- A sliding weight that pitches a 12 kg robot fish nose-down or nose-up: at least 0.9 kg, moving 40 mm each way.
- Datum: the lead screw's axis.
- Two ground steel rods, 6 mm in diameter, 21 mm to each side of the axis, guide it. There is no lubrication.
- The screw's nut has a body of 10.2 mm, a flange 22 mm wide and 3.5 mm thick, and four M3 cap screws on a 16 mm circle.
- The end supports stand 132 mm apart, each with a 3 mm bumper, 8 mm wide, whose middle lies 17.5 mm below the axis.
- Room: 66 mm wide, 29 mm above the axis, 25 mm below it.
- A spring plunger with M4 thread points down from the middle of its underside, on to a position sensor.
- Inductive switches look at both end faces, 12 to 18 mm above the axis.
- Dry; five a year.

The length follows from the room: 132 mm less 80 mm of travel and two 3 mm bumpers leaves 46 mm. Steel in a block of this size would reach the mass only just and run badly on dry steel rods. Brass is denser, slides well on steel and mills easily.

At 62 × 46 × 46 mm with 8 mm corners, about 119 cm³ remain after all holes. At 8.5 g/cm³ that is 1.01 kg. The block stays 2 mm clear of the plate below.

The rods run in 6.03 mm bores over the full length, which keeps the weight from tilting and needs no bushes. The nut sits in a pocket 23 mm wide and 7 mm deep. Its flange and screw heads take 6.5 mm, so nothing stands out to hit the end support. Pocket and bores are cut in one set-up, so that nut and rods don't fight. The flat end faces serve the switches and bumpers.

CAD program (build123d, mm):

```python
"""Slug. The 1 kg trim weight; z is 0 on its rear face and points aft along the lead screw's axis. y is up, so LEFT points down here."""

import math
from build123d import *

SLUG_LONG, SLUG_WIDE, SLUG_HIGH, SLUG_CORNER = 46, 62, 46, 8
NUT_PCD = 16
NUT_SUNK = 7
NUT_POCKET_D, NUT_BORE_D = 23, 10.4
NUT_SCREWS = [(NUT_PCD / 2 * math.cos(a), NUT_PCD / 2 * math.sin(a)) for a in map(math.radians, range(45, 360, 90))]
ROD_D = 6
ROD_Y = 21
SLUG_BORE_D = 6.03
NUT_THREAD = 7.5
WIPER_THREAD = 10
PITCH = {2: 0.4, 3: 0.5, 4: 0.7, 12: 1.5}
LEAD_IN = 0.4
SIDES = (-1, 1)
DOWN = (Align.CENTER, Align.CENTER, Align.MAX)
AFT = (1, 0, 0)
RIGHT = (0, 1, 0)
LEFT = (0, -1, 0)


def facing(origin, way, across=None):
    """A place whose z points that way."""
    across = across or (RIGHT if abs(way[0]) > 0.9 else AFT)
    return Plane(origin, x_dir=across, z_dir=way).location


def bore(d, deep):
    Cylinder(d / 2, deep, align=DOWN, mode=Mode.SUBTRACT)


def tap_drill(size):
    return round(size - PITCH[size], 2)


def tapped(size, deep):
    """A blind thread, drilled three pitches deeper."""
    bore(size, deep)
    bore(tap_drill(size), deep + 3 * PITCH[size])


def lead_in(d):
    Cone(d / 2 - 0.2, d / 2 + LEAD_IN, LEAD_IN + 0.2, align=DOWN, mode=Mode.SUBTRACT)


def slug_outline():
    with BuildSketch() as outline:
        RectangleRounded(SLUG_WIDE, SLUG_HIGH, SLUG_CORNER)
    return outline.sketch


with BuildPart() as slug:
    extrude(slug_outline(), -SLUG_LONG)
    bore(NUT_POCKET_D, NUT_SUNK)
    bore(NUT_BORE_D, SLUG_LONG)
    with Locations(*((x, y, -NUT_SUNK) for x, y in NUT_SCREWS)):
        tapped(3, NUT_THREAD)
    with Locations(*((side * ROD_Y, 0) for side in SIDES)):
        bore(SLUG_BORE_D, SLUG_LONG)
        lead_in(ROD_D)
    with Locations(facing((0, -SLUG_HIGH / 2, -SLUG_LONG / 2), LEFT)):
        tapped(4, WIPER_THREAD)

result = slug.part
```
